This housing holds an arm's elbow drive and carries the forearm. Datum: joint axis and the reducer's seating face; depths run rearward, in mm.

Reducer: body 90, 27.5 deep; flange 115 with twelve M4 on 102, screws reaching 7 in. Stator: 85 diameter, depth 35.5 to 48.5, windings 5.5 beyond. The rotor's 17 × 30 × 7 bearing ends at depth 71.5, with a 1.5 wave washer behind it.

At the rear sit a brake on three M3 on 56, and a cap with 67 bore on six M3 on 79. The brake's hub, 23.5 across, passes through the rear wall; the cap's trunnion runs in the arm's second bearing. Three motor leads pass 25 off axis.

The forearm, a 70 × 25 tube, lies on the seating plane from 62 off axis, with four M6 at 80 and 122, ±20 across. A cover takes two M4 at 101, ±22, from behind.

Worst moment 195 N m, at the drive's peak with the forearm blocked; the outstretched forearm and its load make 70 N m. Outdoors. 60 a year.

All the seats must share one axis, so they are bored in one clamping from 6061-T6, after the outside is milled. At 60 a year a casting would not repay its pattern.

The front is a 115 mm disc, matching the reducer's flange, with a neck 70 mm wide and 20 mm thick that runs out to 135 mm. The tube lies flat on it. The moment on its four M6 screws is 195 / (4 × 0.029) = about 1680 N each. Tightened to about 9 kN, with a friction of 0.15, each holds only 1350 N: enough for the 600 N of the forearm's weight and load, but at the drive's peak a tube held by the screws alone would slip until they bear in its holes. So the tube is also bonded to the neck with structural epoxy, over the whole 73 × 70 mm where they touch; the peak shear there is about 2.3 MPa, and such a bond bears over 10. Both faces are roughened and degreased first, and the screws clamp them while the epoxy cures at room temperature. The tube then no longer comes off, so a bent one is replaced together with this housing; the reducer still comes out at the front, 4.5 mm clear of the tube's end.

Behind the neck a 98 mm cylinder reaches 72 mm from the seating face, with 6.5 mm of wall round the stator. The bore steps from 90 to 85 mm, then to 82 mm as a stop for the stator. The 30 mm bearing seat lets the outer ring slide against its washer.

The rear wall is 6 mm thick, with a 3 mm spigot that centres the cap and seats the brake. A 6.5 mm hole passes the leads. The cap's six threads run through the wall into the motor's room, outside the cap's seal, so their screws are set in threadlocker to keep water out.

The part in build123d (millimetres):

```python
"""Elbow housing. Its neck lies along +x."""

import math
from collections import namedtuple
from build123d import *

PITCH = {3: 0.5, 4: 0.7, 5: 0.8, 6: 1, 8: 1.25, 12: 1.75}
LEAD_IN = 0.5  # chamfer at the mouths of the bores
BEARINGS = {"6002": (15, 32, 9), "6005": (25, 47, 12), "6202": (15, 35, 11), "6805": (25, 37, 7), "6902": (15, 28, 7), "6903": (17, 30, 7)}
FORE_TUBE = (25, 70)
NECK_L = 135
NECK_T = 20
FORE_ROOT_SCREWS = [(s, z) for s in (80, 122) for z in (-20, 20)]
FORE_COVER_SCREWS = [(101, -22), (101, 22)]
Drive = namedtuple("Drive", "size flange flange_t pcd screw screw_l body depth out_z out_d out_pcd out_screw shaft bore in_z in_d in_pcd in_screw in_screw_l motor stack winding gap_d rotor length hub_t")
MEDIUM = Drive(25, 115, 9, 102, 4, 16, 90, 27.5, 21, 76, 57, 4, 35, 29, 33.5, 42, 35.5, 3, 20, 85, 13, 5.5, 63, 51, 72, 10)
SMALL = Drive(17, 84, 7, 74, 3, 12, 64, 28.5, 20, 54, 40, 3, 24, 19, 35.5, 32, 25.5, 3, 16, 60, 10, 4.5, 43, 33, 62, 9)
ROTOR_BEARING_SEAT = BEARINGS["6903"][1]
SPIGOT_PLAY = 0.15
REAR_WALL = 6
SPIGOT_D = 67
SPIGOT_H = 3
CAP_PCD = 79
BRAKE_PCD = 56
LEADS_R = 25
Z = Vector(0, 0, 1)
UP = (Align.CENTER, Align.CENTER, Align.MIN)


def seat(origin, normal=Z, x_dir=None):
    """A place on a face, with z pointing out of it."""
    return Plane(origin=Vector(origin), x_dir=x_dir, z_dir=Vector(normal)).location


def spots(points, z=0, normal=Z):
    return [seat((x, y, z), normal) for x, y in points]


def ring(count, diameter, z=0, start=0, normal=Z):
    return spots([polar_point(diameter / 2, start + 360 * k / count) for k in range(count)], z, normal)


def polar_point(radius, degrees):
    return radius * math.cos(math.radians(degrees)), radius * math.sin(math.radians(degrees))


def shifted(frame, places):
    return [frame * place for place in places]


def outline(points, radius=0, plane=Plane.XY):
    with BuildSketch(plane) as shape:
        Polygon(*points, align=None)
        if radius:
            fillet(shape.vertices(), radius)
    return shape.sketch


def cut(places, *steps):
    """Sinks a round hole of (diameter, depth) points at each place."""
    with BuildPart() as tool:
        revolve(outline([(0, 0), *[(d / 2, -z) for d, z in steps], *[(0, -steps[-1][1])] * bool(steps[-1][0])], plane=Plane.XZ), Axis.Z)
    with Locations(*places):
        add(tool.part, mode=Mode.SUBTRACT)


def holes(places, diameter, depth):
    cut(places, (diameter, 0), (diameter, depth))


def blind_threads(places, size, depth):
    """A tapped hole with the tap drill's run-on and point."""
    core, floor = size - PITCH[size], depth + 2 * PITCH[size]
    cut(places, (size, 0), (size, depth), (core, depth), (core, floor), (0, floor + 0.3 * core))


def posts(places, diameter, height):
    with Locations(*places):
        Cylinder(diameter / 2, height, align=UP)


def flange_screws(d, z=0):
    return ring(12, d.pcd, z, 15)


def brake_screws(z):
    return ring(3, BRAKE_PCD, z, 60, -Z)


def cap_screws(z):
    return ring(6, CAP_PCD, z, 30, -Z)


def stack_z(d):
    """The rear face of the motor's stack."""
    return -d.in_z - 2 - d.stack


def joint_room(d, frame=Pos()):
    """What every joint housing holds: pilot of the reducer, seats of stator and bearing, and the threads for flange, brake and cap."""
    posts([frame * Pos(0, 0, -d.length - SPIGOT_H)], SPIGOT_D - SPIGOT_PLAY, SPIGOT_H)
    floor, bearing, wide = d.length - REAR_WALL, ROTOR_BEARING_SEAT, BEARINGS["6903"][2]
    cut([frame], (d.body + 2 * LEAD_IN, 0), (d.body, LEAD_IN), (d.body, d.depth + 1), (d.motor + 2 * LEAD_IN, d.depth + 1), (d.motor, d.depth + 1 + LEAD_IN), (d.motor, -stack_z(d)), (d.motor - 3, -stack_z(d)), (d.motor - 3, floor),
        (bearing + 2 * LEAD_IN, floor), (bearing, floor + LEAD_IN), (bearing, floor + wide), (24, floor + wide), (24, d.length + SPIGOT_H))
    blind_threads(shifted(frame, flange_screws(d)), d.screw, d.screw_l - d.flange_t + 1.5)
    blind_threads(shifted(frame, brake_screws(-d.length - SPIGOT_H)), 3, 6)
    if d is SMALL:
        blind_threads(shifted(frame, cap_screws(-d.length)), 3, 6.5)
    else:
        holes(shifted(frame, cap_screws(-d.length)), 3, REAR_WALL)
    holes([frame * seat((LEADS_R, 0, -d.length - SPIGOT_H), -Z)], 6.5, REAR_WALL + SPIGOT_H)  # for the motor's leads


def lug_outline(radius, length, half_width):
    """A round boss with a tongue along +x, blended in."""
    with BuildSketch() as shape:
        Circle(radius)
        with Locations((length / 2, 0)):
            Rectangle(length, 2 * half_width)
        fillet(shape.vertices().filter_by(lambda v: abs(v.Y) > 1), 12)
    return shape.sketch


d = MEDIUM
with BuildPart() as housing:
    extrude(lug_outline(d.flange / 2, NECK_L, FORE_TUBE[1] / 2), -NECK_T)
    posts([Pos(0, 0, -d.length)], d.body + 8, d.length - NECK_T)
    joint_room(d)
    holes(spots(FORE_ROOT_SCREWS), 6, NECK_T)  # the tube is also bonded to the neck, since friction alone doesn't hold the drive's peak
    blind_threads(spots(FORE_COVER_SCREWS, -NECK_T, -Z), 4, 9)

result = housing.part
```
